Between a metal-coating chamber and its cryopump, slats must stop vapour and heat from going straight into the pump, directly or by reflection, yet let gas through. They sit on the pump side of an upright ring of 260 mm bore, inside a level duct of 318 mm bore; the three widest, 60 a year for 20 machines, stand 28 mm below the duct's axis and 17 and 62 mm above it, with shorter ones beyond. The melt lies 233 mm in front of the ring's pump-side face and 197 mm below the axis, so its vapour arrives rising at about 40°; the slats stay in place for life, in vacuum, and carry only their own weight.

The vapour rises toward the pump at about 40°, so a blade sloping up the same way would let it slip through. This blade falls toward the pump at 45° and meets the vapour almost square.

One bend makes the part: a 12 mm upright lip, welded to the ring, and a 54 mm blade. Together they are 50 mm tall on a pitch of 45 mm, so neighbours overlap by 5 mm and leave no level view. Gas still has about 30 mm between blades.

At 276 mm long, the lip overlaps the ring by about 9 mm or more at each end, and the corners clear the duct by over 4 mm.

The sheet is 1.5 mm stainless 304, cut by laser. It is blackened after welding: between bright blades, level heat rays would be turned down by one, then on into the pump by the next.

CAD program (CadQuery, mm):

```python
"""Long baffle slat, drawn upside down.

Y points to the pump, from the ring's pump-side face. In place the slat is turned
half a turn about Y, so that its blade falls; the heights given are its origin's.
"""

from math import cos, pi, sin, tan
import cadquery as cq

SLAT_W = 54
BAFFLE_T = 1.5


def baffle_slat(length):
    """Bent sheet: the inside radius is the sheet's thickness."""
    t = BAFFLE_T
    tip = (SLAT_W * cos(pi / 4), 4 + SLAT_W * sin(pi / 4))
    inner = (t, 4 - t * tan(pi / 8))
    return (
        cq.Workplane("YZ")
        .polyline([
            (0, -8),
            (t, -8),
            inner,
            (tip[0] + t * sin(pi / 4), tip[1] - t * cos(pi / 4)),
            tip,
            (0, 4),
        ])
        .close()
        .extrude(length / 2, both=True)
        .edges(cq.selectors.NearestToPointSelector((0, 0, 4)))
        .fillet(2 * t)
        .edges(cq.selectors.NearestToPointSelector((0, *inner)))
        .fillet(t)
    )


def make_long_baffle_slat():
    return baffle_slat(276)


result = make_long_baffle_slat()
```
